- Keeps a table grill from sliding and from scratching the table. Six per grill: 600,000 a year.
- It fits the sole of a hollow plastic leg: 2 mm thick, with a 5 mm hole in the middle of a flat about 17 mm across. The leg's inside is free above the hole.
- It is pushed in by hand from below and must stay in when the grill is dragged.
- The housing's floor is 35 mm above the soles, and a plug 36 mm thick has to lie on the table beneath it.
- Load: up to 40 N on one pad.
- Warm, sometimes greasy, wiped with a damp cloth.

Grip and a snap fit in one piece call for rubber, here compression-moulded silicone rubber of about 60 Shore A, which stands food fat, warmth and damp. EPDM is the wrong rubber for a greasy table: fat swells and softens it, and the barb's hold suffers.

The pad is 16 mm across, so it stays within the flat of the sole, and 3 mm high. That puts the floor 38 mm above the table and leaves the plug 2 mm. With 40 N on about 140 mm² the pressure is only 0.3 MPa, so it hardly squashes.

A 5 mm stem fills the hole. Above the 2 mm sole it widens to a barb of 6.4 mm, which then tapers to 3 mm. The taper finds the hole and squeezes through by hand, and the flat underside of the barb catches behind the sole.

The barb stands out by only 0.7 mm a side. That is small enough for the rubber to strip out of a plain two-part mould, which parts at the top of the pad. The lower edge is rounded by 1 mm.

The model, in FreeCAD:

```python
"""Foot pad, of silicone rubber, about 60 Shore A. A pad whose barbed stem buttons into a leg's sole."""

import FreeCAD as App
import Part
from FreeCAD import Vector

WALL = 2
FOOT_D = 16
FOOT_H = 3
STEM_D = 5

r, stem = FOOT_D / 2, STEM_D / 2
points = [(0, -FOOT_H), (r - 0.5, -FOOT_H), (r, 0), (stem, 0), (stem, WALL), (stem + 0.7, WALL), (stem + 0.7, WALL + 0.5),
          (stem - 1, WALL + 3.5), (0, WALL + 3.5)]
profile = Part.Face(Part.makePolygon([Vector(x, 0, z) for x, z in points + points[:1]]))
pad = profile.revolve(Vector(0, 0, 0), Vector(0, 0, 1), 360)
bottom = min(pad.Faces, key=lambda f: f.CenterOfMass.z)
pad = pad.makeFillet(1, bottom.Edges)

result = pad
Part.show(result)
```
